A cover for one round drive in a shoulder housing. Origin: the drive's axis, on the motor side of its plate; x points to the housing's neck.

The plate is 76 mm across, with M3 threads on a 69 mm circle at ±70° and ±125°; a ring of equal width hangs below it to z = −43. The rotor, 43 mm across, spins at 4,000 rpm up to z = 24.7. Its sensor tab, 16 mm wide, sticks out along +x up to z = 4.5. A lid seats at z = 26, its rim at 19.5. The neck's cover, 64 mm wide, starts at x = 45 and has a 3.3 mm hole in its −y side at x = 50, z = 15.5. Cables leave along −x at z = 11.5.

Links pass below: beyond 43 mm radius, stay above a cone from z = −37, rising 7 mm in 14 on +y and 13 in 14 on −y. Six a year.

Thin walls, pillars and a sleeve in one piece, six times a year: that is powder-printed PA12.

The wall is 2 mm thick at 42 mm radius, 2 mm clear of the plate. It runs out on tangents to the neck's 64 mm, and its skirt reaches down to z = −36.5, cut back along the cone where the links pass.

Four 6.5 mm pillars stand on the plate and carry the lid at z = 26, so its long M3 screws clamp plastic straight onto metal. Webs tie them to the wall.

A sleeve of 44.6 mm bore keeps loose leads off the rotor's side with a 0.8 mm gap. It rises to z = 25.5, 0.8 mm above the rotor's top, and leaves 0.5 mm under the lid, too little for a 1.5 mm lead. A sleeve 2 mm lower would end 1.2 mm below that top and 2.5 mm under the lid, so such a lead could slip over it and be caught. It has air slots, and a window 18 mm wide for the sensor tab. Opposite the neck a 14 mm notch is open at the top, so cables are laid in before the lid goes on. A lap with a screw boss reaches behind the neck cover's side.

The model, in CadQuery:

```python
"""Drum cover. The motor side of the plate lies at z = 41.5 here, not at 0. The middle cover is the neck's cover."""

from math import acos, atan2, cos, degrees, hypot, radians, sin
import cadquery as cq

CLEAR = {2: 2.4, 3: 3.4, 4: 4.5, 5: 5.5}
PLATE_TOP = 41.5
POST_CIRCLE, POST_ANGLES, POST_D = 69, (70, 125, -125, -70), 6.5
WALL = 2
SKIRT_Z, SEAM_Z, LID_TOP = 5, 61, 69.5
DRUM_R, NECK_X, NECK_HALF = 42, 45, 32  # shoulder drums, and where they meet the middle cover
RELIEF = (14, 11)
LAP_SCREW, LAP_BOSS, LAP_DEEP = (50, 57), 6.5, 7  # ties the middle cover's side to a drum
GUARD_R, GUARD_WALL, GUARD_TOP = 22.3, 1.2, 67  # sleeve that keeps the leads off a rotor; it ends above the rotor, too close under the lid for a lead to pass
CABLE_Z = 53


def polar(r, angle):
    return r * cos(radians(angle)), r * sin(radians(angle))


def radial(r, z, angle, width=3):
    """A block that runs outward from the Z axis at that angle, between two radii and two heights."""
    return (
        cq.Workplane("XY")
        .box(r[1] - r[0], width, z[1] - z[0], centered=(False, True, False))
        .translate((r[0], 0, z[0]))
        .rotate((0, 0, 0), (0, 0, 1), angle)
    )


def teardrop(r, x, y, z, inset=0):
    """A drum whose wall runs out along two tangents to a neck 2 y wide at x; inset gives the room inside it."""
    angle = degrees(atan2(y, x) + acos(r / hypot(x, y)))
    y -= inset / sin(radians(angle))
    return (
        cq.Workplane("XY", origin=(0, 0, z[0]))
        .moveTo(*polar(r - inset, angle))
        .threePointArc((inset - r, 0), polar(r - inset, -angle))
        .lineTo(x, -y)
        .lineTo(x, y)
        .close()
        .extrude(z[1] - z[0])
    )


POSTS = [polar(POST_CIRCLE / 2, a) for a in POST_ANGLES]
LID_IN = LID_TOP - WALL


def posts(body, r):
    """Pillars that stand on a motor plate and carry a lid, webbed to a wall of radius r."""
    plate = cq.Workplane("XY", origin=(0, 0, PLATE_TOP)).pushPoints(POSTS)
    body = body.union(plate.circle(POST_D / 2).extrude(LID_IN - PLATE_TOP))
    for angle in POST_ANGLES:
        body = body.union(radial((POST_CIRCLE / 2, r - WALL / 2), (PLATE_TOP, SEAM_Z - 1), angle))
    return body.cut(plate.circle((CLEAR[3] + 0.2) / 2).extrude(LID_TOP - PLATE_TOP))


def rotor_guard(top):
    guard = (
        cq.Workplane("XY", origin=(0, 0, PLATE_TOP))
        .circle(GUARD_R + GUARD_WALL)
        .circle(GUARD_R)
        .extrude(top - PLATE_TOP)
    )
    guard = guard.cut(radial((GUARD_R - 5, GUARD_R + 3), (PLATE_TOP, 46.5), 0, 18))  # passes the tab of the Hall board
    for angle in (45, 90, 150, 210, 270, 315):  # air slots
        guard = guard.cut(radial((GUARD_R - 1, GUARD_R + GUARD_WALL + 0.5), (PLATE_TOP + 6, GUARD_TOP - 3), angle))
    return guard


p = (
    teardrop(DRUM_R, NECK_X, NECK_HALF, (SKIRT_Z, SEAM_Z - 0.2))
    .faces("<Z")
    .edges("not(>X)")
    .chamfer(1)
    .cut(teardrop(DRUM_R, NECK_X, NECK_HALF, (SKIRT_Z, SEAM_Z), WALL))
)

for rise, side in ((7, 1), (RELIEF[1] + 2, -1)):  # keeps the skirt above the cones under which the links pass
    p = p.cut(
        cq.Workplane("XZ")
        .polyline([(DRUM_R + 1, SKIRT_Z - 0.5), (DRUM_R + 15, SKIRT_Z - 0.5), (DRUM_R + 15, SKIRT_Z - 0.5 + rise)])
        .close()
        .revolve(180, (0, 0, 0), (0, side, 0))
    )

(x, z), inner = LAP_SCREW, NECK_HALF - WALL - 0.2
p = p.union(  # lap behind the middle cover's side
    cq.Workplane("XZ")
    .workplane(offset=inner - 1)
    .center(NECK_X - 3, z)
    .rect(6, LAP_BOSS - 1)
    .extrude(WALL + 1)
)
p = p.union(
    cq.Workplane("XZ")
    .workplane(offset=inner - WALL)
    .center((NECK_X - 6 + x) / 2, z)
    .rect(x - NECK_X + 6, LAP_BOSS - 1)
    .extrude(WALL)
)
lap = cq.Workplane("XZ").workplane(offset=inner - LAP_DEEP).center(x, z)
p = p.union(lap.circle(LAP_BOSS / 2).extrude(LAP_DEEP))
p = p.cut(lap.circle(2.3 / 2).extrude(LAP_DEEP))

for angle in POST_ANGLES:
    p = p.union(radial((GUARD_R + 0.5, POST_CIRCLE / 2), (PLATE_TOP, PLATE_TOP + 4), angle))
p = posts(p, DRUM_R)
p = p.union(rotor_guard(GUARD_TOP))
p = p.cut(radial((DRUM_R - 5, DRUM_R + 1), (CABLE_Z - 7, LID_TOP), 180, 14).edges("|X").fillet(2))  # cable notch

result = p
```
